The upper of two frame plates in a 1.2 kg camera quadcopter ties the arms together and carries electronics and gimbal. From the craft's centre, x runs left and y to the tail. Arm axes run inward from motors at (±155, -120), 30° to x, and (±120, 120), 50° to x. Clamp blocks 5 x 21.4 mm press on its underside, 131 and 147 mm from the front motors and 127 and 143 from the rear, each with M2.5 bolts 8.2 mm either side of the axis. On top go a board on a 30.5 mm square of M2.5 screws centred at (0, -19), and another on two at (±15.25, -70), all driven from above. Dampers with 4 mm necks and 1.2 mm grooves hang the gimbal at (±15, -86) and (±15, -110), safety pins on 2.2 mm screws at (±15, -98); its cables rise at (0, -104). Leads from the first board go down past the plate at (8, -54), (±35, -19), (-35, -31), (7, 27) and (-17, 26). One clamp can push with 405 N. Yearly need: 100.

The dampers' grooves fix the thickness at 1.2 mm, so strength has to come from the outline. I run the metal from clamp to clamp and keep a 55 mm wide waist between the front and rear pairs. With 405 N at an outer clamp I expect about 120 MPa against a yield of 275, to be tested.

The board screws are driven from above with nobody holding a nut below, so I press in clinch nuts. They need a ductile sheet, which 6061-T6 is and carbon laminate isn't. The outline is laser cut, but the six 4.2 mm clinch holes are drilled in a jig, because the nuts grip only in a true hole.

A 20 x 42 mm window lets the gimbal's cables up. It leaves 3 mm beside the rear damper holes and 4.3 beside the front ones, and the outer edge leaves at least 2.8. Two more windows on the centre line and one of 8 x 16 between each pair of clamps take out metal; the one of 24 x 7 also lets down the first board's leads at (8, -54), and its others pass outside the outline.

The part in CadQuery (millimetres):

```python
"""Upper plate."""

import cadquery as cq

FRONT_MOTOR, REAR_MOTOR = (155, -120), (120, 120)
FRONT_SWEEP, REAR_SWEEP = 30, 50
FRONT_SOCKET = 116
REAR_SOCKET = 112
TUBE_INSIDE = 36
KEY_FROM_END = 5


def placed(x, y, turn=0):
    return cq.Location((x, y, 0), (0, 0, 1), turn)


ARMS = [placed(-FRONT_MOTOR[0], FRONT_MOTOR[1], FRONT_SWEEP), placed(*REAR_MOTOR, 180 + REAR_SWEEP),
        placed(*FRONT_MOTOR, 180 - FRONT_SWEEP), placed(-REAR_MOTOR[0], REAR_MOTOR[1], -REAR_SWEEP)]
SOCKETS = [arm * placed(reach, 0) for arm, reach in zip(ARMS, (FRONT_SOCKET, REAR_SOCKET) * 2)]
FRONT, REAR = SOCKETS[2], SOCKETS[1]  # the sockets on the +x side


def at(place, x=0, y=0):
    """Where a point of a placed piece lies."""
    return (place * placed(x, y)).toTuple()[0][:2]


def both_sides(*spots):
    return [(side * x, *rest) for x, *rest in spots for side in (1, -1)]


def square(pitch, y=0):
    return both_sides((pitch / 2, y - pitch / 2), (pitch / 2, y + pitch / 2))


CLAMP_BOLTS = [(0, 8.2), (0, -8.2)]
CLAMP_STATIONS = (15, TUBE_INSIDE - KEY_FROM_END)
CLEAR = {1.6: 1.8, 2: 2.4, 2.5: 2.9, 3: 3.4}  # clearance holes by thread
PLATE_T, PLATE_EDGE, BOLT_EDGE, CLINCH_HOLE = 1.2, 4.8, 4, 4.2
CLAMPS = [socket * placed(x, 0) for socket in SOCKETS for x in CLAMP_STATIONS]
BOLTS = [at(clamp, *spot) for clamp in CLAMPS for spot in CLAMP_BOLTS]
STACK_Y, STACK_PITCH = -19, 30.5  # the usual 30.5 square
STACK_SCREWS = square(STACK_PITCH, STACK_Y)
CONTROLLER_Y = -70
CONTROLLER_SCREWS = both_sides((STACK_PITCH / 2, CONTROLLER_Y))
GIMBAL_Y = -104
MOUNT_Y = 6
DAMPER_X, DAMPER_Y, DAMPER_NECK = 15, 12, 4
DAMPERS = both_sides((DAMPER_X, MOUNT_Y + DAMPER_Y), (DAMPER_X, MOUNT_Y - DAMPER_Y))
DROP_PINS = both_sides((DAMPER_X, MOUNT_Y))


def outline(corners):
    """A sketch from its corners (x, y, radius)."""
    points = [corner[:2] for corner in corners]
    sketch = cq.Sketch().polygon([*points, points[0]])
    for x, y, radius in corners:
        sketch = sketch.reset().vertices(cq.selectors.NearestToPointSelector((x, y, 0))).fillet(radius)
    return sketch.reset()


def symmetric(half):
    return outline([*half, *[(-x, y, r) for x, y, r in reversed(half)]])


def rounded(width, height, radius, x=0, y=0):
    return (
        cq.Workplane("XY")
        .box(width, height, PLATE_T, centered=(True, True, False))
        .edges("|Z")
        .fillet(radius)
        .translate((x, y, 0))
    )


def plate_ear(socket, side):
    """The plate's corner beside an outer clamp bolt."""
    return (*at(socket, CLAMP_STATIONS[0] - BOLT_EDGE, side * (CLAMP_BOLTS[0][1] + BOLT_EDGE)), BOLT_EDGE)


def plate_root(socket, side):
    return (*at(socket, CLAMP_STATIONS[1] + BOLT_EDGE, side * (CLAMP_BOLTS[0][1] + BOLT_EDGE)), 3)


def clamp_windows():
    window = rounded(8, 16, 3).val()
    return [cq.Workplane(obj=window.moved(socket * placed(sum(CLAMP_STATIONS) / 2, 0))) for socket in SOCKETS]


UPPER_CLINCH = STACK_SCREWS + CONTROLLER_SCREWS

edge = DAMPER_X + PLATE_EDGE
half = [(edge, GIMBAL_Y + MOUNT_Y - DAMPER_Y - PLATE_EDGE, PLATE_EDGE), (edge + 1, -64, 6), plate_ear(FRONT, 1), plate_ear(FRONT, -1), (27.5, -28, 8), (27.5, -10, 8),
        plate_root(REAR, 1), plate_ear(REAR, 1), plate_ear(REAR, -1), plate_root(REAR, -1)]

plate = cq.Workplane("XY").placeSketch(symmetric(half)).extrude(PLATE_T)
for window in (rounded(20.8, 38, 4, 0, -19), rounded(24, 7, 3, 0, -54), rounded(20, 42, 4, 0, -88), *clamp_windows()):
    plate = plate.cut(window)

for spots, d in (
    (BOLTS, CLEAR[2.5]),
    ([(x, GIMBAL_Y + y) for x, y in DROP_PINS], CLEAR[2]),
    (UPPER_CLINCH, CLINCH_HOLE),
    ([(x, GIMBAL_Y + y) for x, y in DAMPERS], DAMPER_NECK),
):
    plate = plate.cut(cq.Workplane("XY").pushPoints(spots).circle(d / 2).extrude(PLATE_T))

result = plate
```
